Each of the two coils in a low-priced 25 kVA transformer needs a 240 V primary, tapped at 216, 228, 240 and 252 V, for a core that gives 3 V a turn. It is wound on an insulating barrier 136 x 207 mm outside with 38.5 mm corners and 254 mm high, which must stick out 15 mm beyond the turns at each end, and the coils' centres are only 178 mm apart. Current is 52 A, or 58 A on the lowest supply voltage, the windings may rise 150 K above 40 °C air, and every tap must come out at the front, where a bolting flag 16 mm high is welded to it with spanner room around; 2,000 windings are made a year.

At 3 V a turn the four voltages fall at 72, 76, 80 and 84 turns. The conductor is film-covered aluminium strip, 9.5 x 3 mm. Its 28.5 mm² carries 52 A at 1.8 A/mm² and 58 A at 2.0. Copper of equal resistance would weigh twice as much and cost more per kilo.

The turns lie in four layers of 22, 22, 22 and 18, with paper between. That makes a build of 13.5 mm and a height of 224 mm, which leaves the 15 mm margins. The coil is then 163 mm wide, 15 mm from its neighbour.

A tap is the strip itself, folded out as a flat loop 40 mm long, so the turn is neither cut nor jointed. The last 12 turns are spaced at 12 mm, which sets the taps 48 mm apart in height. They also alternate 25 mm left and right of centre, so flags on the same side are 96 mm apart and a spanner fits between them. Varnish bonds the turns after the flags are welded.

CAD program (build123d, mm):

```python
"""Primary winding."""

from build123d import *

BOTH = (-1, 1)
LEG = 88
STACK = 127
TAP_TURNS = 4
PRIMARY_STRIP = (9.5, 3)
WINDING_H = 224
WEDGE_GAP = 5
TUBE_PLAY = 2
PAPER = 1.5
SECONDARY_BUILD = 12
PRIMARY_BUILD = 13.5
STICK_L = 20
STICK_W = 8
BARRIER_R = 37
TAP_X = 25
TAP_TOP = 58
TAP_REACH = 40
TURN_PITCH = 12
TAP_H = PRIMARY_STRIP[0]
TAP_T = 2 * PRIMARY_STRIP[1]
TAPS = [(BOTH[k % 2], TAP_TOP - TAP_TURNS * TURN_PITCH * k) for k in range(4)]  # side, height


def grown(outline, build):
    width, depth, radius = outline
    return width + 2 * build, depth + 2 * build, radius + build


TUBE_BORE = (LEG + TUBE_PLAY, STACK + 2 * WEDGE_GAP, WEDGE_GAP)  # width, depth, corner radius
SECONDARY_BORE = grown(TUBE_BORE, PAPER)
DUCT_BORE = grown(SECONDARY_BORE, SECONDARY_BUILD)
BARRIER_BORE = (DUCT_BORE[0] + 2 * STICK_W, DUCT_BORE[1] + 2 * STICK_L, BARRIER_R)
PRIMARY_BORE = grown(BARRIER_BORE, PAPER)
WRAP_BORE = grown(PRIMARY_BORE, PRIMARY_BUILD)
TAP_ROOTS = [Pos(side * TAP_X, -WRAP_BORE[1] / 2, z) for side, z in TAPS]


def sleeve(bore, build, height):
    # One layer of a coil, about the middle of its leg; its turns and their paper are drawn as one solid
    with BuildPart(mode=Mode.PRIVATE) as layer:
        with BuildSketch():
            RectangleRounded(*grown(bore, build))
            RectangleRounded(*bore, mode=Mode.SUBTRACT)
        extrude(amount=height / 2, both=True)
    return layer.part


# A tap is the strip itself, folded out of its turn as a flat loop. It keeps its film but for the tip, where the flag is welded.
with BuildPart() as winding:
    add(sleeve(PRIMARY_BORE, PRIMARY_BUILD, WINDING_H))
    with BuildSketch(*TAP_ROOTS), Locations((0, (TAP_T - TAP_REACH) / 2)):
        SlotOverall(TAP_REACH + TAP_T, TAP_T, rotation=90)
    extrude(amount=TAP_H / 2, both=True)

result = winding.part
```
